- Closes the upper end of a square mast and holds the upper pulley of a toothed belt beside it.
- Datum: mast centre on its end face; x to the right, y to the rear, in mm.
- Mast: 40 square, M6 threads at x ±13, y ±13.
- A guide rail on the mast's left face, 12.5 high, centred at y 6; its end is to be covered.
- Belt tension screw, M6, at x 0, y −73.5; it pulls the pulley's fork up. A 4 mm guide pin slides beside it at x −6, y −67.5.
- A cover lies against the front at y −86, with M3 screws at x −8 and 18, 6 above the mast's end.
- The lift's air cylinder, 36 across, stands upright at x −39, y −38. It stays behind as the mast goes down, so the plate runs past it and must clear it.
- Load: two belt runs, up to 200 N each, pulling down.
- 300 a year; it travels with the mast, so weight counts.

This is a bracket that happens to be a lid. The belt pulls 400 N down at 53.5 mm from the mast's edge, so the plate works as a short cantilever. With 12 mm of 6061-T6 and about 47 mm of width at that edge, the stress is 21.4 N m / 1,128 mm³ = 19 MPa. The tip gives about 0.05 mm, too little to slacken the belt. The same thickness leaves room for M3 threads in the front edge.

One milled plate holds everything. The M6 heads sink 6 mm and end flush. The tension screw has a plain clearance hole, so the fork can be drawn up. The pin's hole is 4.2 mm, so that the pin slides while the screw turns.

The left side steps out to the rail's face only where the rail is, and is cut back toward the belt to pass the lift cylinder, with 4.5 mm to spare. Left at the rail's face, it would strike the cylinder. The cut saves weight too.

The part in FreeCAD (millimetres):

```python
"""Mast top. The mast's centre lies at y = 38 here, and its end face at z = 0."""

import math
import FreeCAD as App
import Part
from FreeCAD import Vector

Y = Vector(0, 1, 0)
Z = Vector(0, 0, 1)
SIDES = (-1, 1)
POINT = math.tan(math.radians(20))  # a 140 degree drill's point, per mm of radius
PITCH = {3: 0.5, 4: 0.7, 5: 0.8, 6: 1, 8: 1.25, 10: 1.5, 12: 1.75}
CLEAR = {3: 3.4, 4: 4.5, 5: 5.5, 6: 6.6, 8: 9, 10: 11, 12: 14}
SINK = {3: 6.5, 4: 8, 5: 10, 6: 11, 8: 15, 10: 18}
RAIL_H = 12.5
MAST_W, MAST_Y, MAST_Z = 40, 38, (-126, 633)
MAST_PORTS = [(a * 13, MAST_Y + b * 13) for a in SIDES for b in SIDES]
FOOT_PLATE_T, TOP_PLATE_T = 16, 12
COVER_X = (-12, 27)
COVER_Y = -48
COVER_SCREWS = [(x, z) for x in (-8, 18) for z in (MAST_Z[0] - FOOT_PLATE_T / 2, MAST_Z[1] + TOP_PLATE_T / 2)]
BELT_Y = -35.5
FORK_GUIDE = 6
FORK_GUIDE_D = 4


def moved(points, way, distance):
    return [p + way * distance for p in points]


def holes(shape, points, way, d, depth):
    return shape.cut([Part.makeCylinder(d / 2, depth, p, way) for p in points])


def drilled(shape, points, way, d, depth):
    """Blind holes that end in the drill's point."""
    shape = holes(shape, points, way, d, depth)
    return shape.cut([Part.makeCone(d / 2, 0, d / 2 * POINT, p, way) for p in moved(points, way, depth)])


def tap_drill(size):
    return round(size - PITCH[size] + 0.001, 1)


def tapped(shape, points, way, size, depth):
    """Blind threads, drilled three pitches deeper."""
    shape = drilled(shape, points, way, tap_drill(size), depth + 3 * PITCH[size])
    return holes(shape, points, way, size, depth)


def sunk(shape, points, way, size, sink, depth):
    """Counterbored clearance holes for socket screws."""
    shape = holes(shape, points, way, CLEAR[size], depth)
    return holes(shape, points, way, SINK[size], sink)


def outline_face(corners):
    """The face inside corners (u, v, radius)."""
    points, bends = [Vector(u, v, 0) for u, v, _ in corners], []
    for before, here, after, corner in zip(points[-1:] + points, points, points[1:] + points[:1], corners):
        a, b = (before - here).normalize(), (after - here).normalize()
        radius, half = corner[2], math.acos(max(-1, a.dot(b))) / 2
        back = radius / math.tan(half)
        crown = here + (a + b).normalize() * (radius / math.sin(half) - radius)
        bends.append((here + a * back, crown, here + b * back))
    edges = []
    for (start, crown, end), following in zip(bends, bends[1:] + bends[:1]):
        edges.append(Part.Arc(start, crown, end).toShape())
        if (following[0] - end).Length > 1e-6:
            edges.append(Part.LineSegment(end, following[0]).toShape())
    return Part.Face(Part.Wire(edges))


top = outline_face([
    (COVER_X[1], COVER_Y, 1),
    (COVER_X[1], MAST_Y + MAST_W / 2, 6),
    (-MAST_W / 2 - RAIL_H, MAST_Y + MAST_W / 2, 4),
    (-MAST_W / 2 - RAIL_H, 32, 4),
    (-MAST_W / 2, 16, 8),
    (-14, -6, 20),
    (-14, COVER_Y, 1),
]).extrude(Z * TOP_PLATE_T)
top = sunk(top, [Vector(x, y, TOP_PLATE_T) for x, y in MAST_PORTS], -Z, 6, 6, TOP_PLATE_T)
top = holes(top, [Vector(0, BELT_Y, 0)], Z, CLEAR[6], TOP_PLATE_T)
top = holes(top, [Vector(-FORK_GUIDE, BELT_Y + FORK_GUIDE, 0)], Z, FORK_GUIDE_D + 0.2, TOP_PLATE_T)
top = tapped(top, [Vector(x, COVER_Y, TOP_PLATE_T / 2) for x, _ in COVER_SCREWS[::2]], Y, 3, 7)

result = top.removeSplitter()
Part.show(result)
```
